Glass microsensors hang under an instrument that dives to 600 bar. The glass is hollow and would break unless the pressure inside it follows the sea's. Each sensor therefore sits in a holder filled with paraffin oil. Twenty-two holders are needed a year.

- On top, the holder joins a feedthrough. From its shoulder down this has a land 12.9 mm across and 4.5 mm long with an O-ring, then an M10 × 1 thread that ends 10 mm from the shoulder.
- The sensor's 8 mm glass shaft leaves at the bottom and is changed by hand. An O-ring of 8 × 2 mm seals it.
- A soft bulb passes the sea's pressure to the oil, through a 4 mm tube in the holder's side. It is 17 mm across and must point between neighbouring holders, the nearest of which stand 34 mm away.
- Whoever fills it must be able to see trapped air.

Air shows only through a clear wall, and oil at sea pressure puts no load on it, so clear acrylic is strong enough. It is turned from 17 mm rod; the holder is 60 mm long.

The bulb has to be aimed, so the seal can't depend on how far the thread is turned. A smooth bore of 13 mm, 5 deep, slides over the feedthrough's land. The holder is screwed home and then backed off by less than a turn until the bulb points right; the O-ring seals throughout and its friction keeps the aim.

Below the thread a 9 mm chamber, 40 mm deep from the top, holds oil round the shaft. The 4.1 mm side hole for the bulb's tube opens into it, 13.5 mm from the top.

The lower 20 mm are bored to 8.2 mm and guide the glass. A groove of 11.2 mm near the end squeezes the 2 mm O-ring to 1.6, firm enough to seal and light enough to pull the sensor out by hand.

CAD program (OpenSCAD, mm):

```openscad
/*
Sensor holder. Filled with paraffin oil, so that the glass sees the same pressure inside and out.
It is screwed home, then backed off by less than a turn to aim its bulb; the O-ring's friction, 0.1 N m, keeps that aim.
*/

$fn = 96;
eps = 0.01;

swivel_d = 13;
swivel_bore_l = 5;
holder_d = 17;
holder_l = 60;
holder_thread = 10;
holder_thread_l = 11;
holder_chamber = 9;
holder_chamber_l = 40;
holder_bore = 8.2;
gland_at = 4;
gland_d = 11.2;
gland_w = 2.8;
nipple_d = 4;
nipple_drop = 13.5;
chamfer = 0.5;

// A drilled hole, down from the origin; threads stand at their major diameter.
module bore(d, depth) {
    translate([0, 0, -depth])
        cylinder(d = d, h = depth + eps);
}

// A 90 degree countersink, d wide at the origin.
module sink(d) {
    translate([0, 0, -d / 2])
        cylinder(r1 = 0, r2 = d / 2 + eps, h = d / 2 + eps);
}

module body() {
    rotate_extrude()
        polygon([
            [0, -holder_l],
            [holder_d / 2 - chamfer, -holder_l],
            [holder_d / 2, -holder_l + chamfer],
            [holder_d / 2, -chamfer],
            [holder_d / 2 - chamfer, 0],
            [0, 0]
        ]);
}

module holder() {
    difference() {
        body();

        // Chamber, thread and swivel seat, from the top
        bore(holder_chamber, holder_chamber_l);
        bore(holder_thread, holder_thread_l);
        bore(swivel_d, swivel_bore_l);
        sink(swivel_d + 0.8);

        // Through bore, from the bottom
        translate([0, 0, -holder_l])
            rotate([180, 0, 0]) {
                bore(holder_bore, holder_l);
                sink(holder_bore + 0.8);
            }

        // Side hole for the nipple
        translate([holder_d / 2, 0, -nipple_drop])
            rotate([0, 90, 0])
                bore(nipple_d + 0.1, 5);

        // O-ring gland
        translate([0, 0, gland_at - holder_l - gland_w / 2])
            cylinder(d = gland_d, h = gland_w);
    }
}

holder();
```
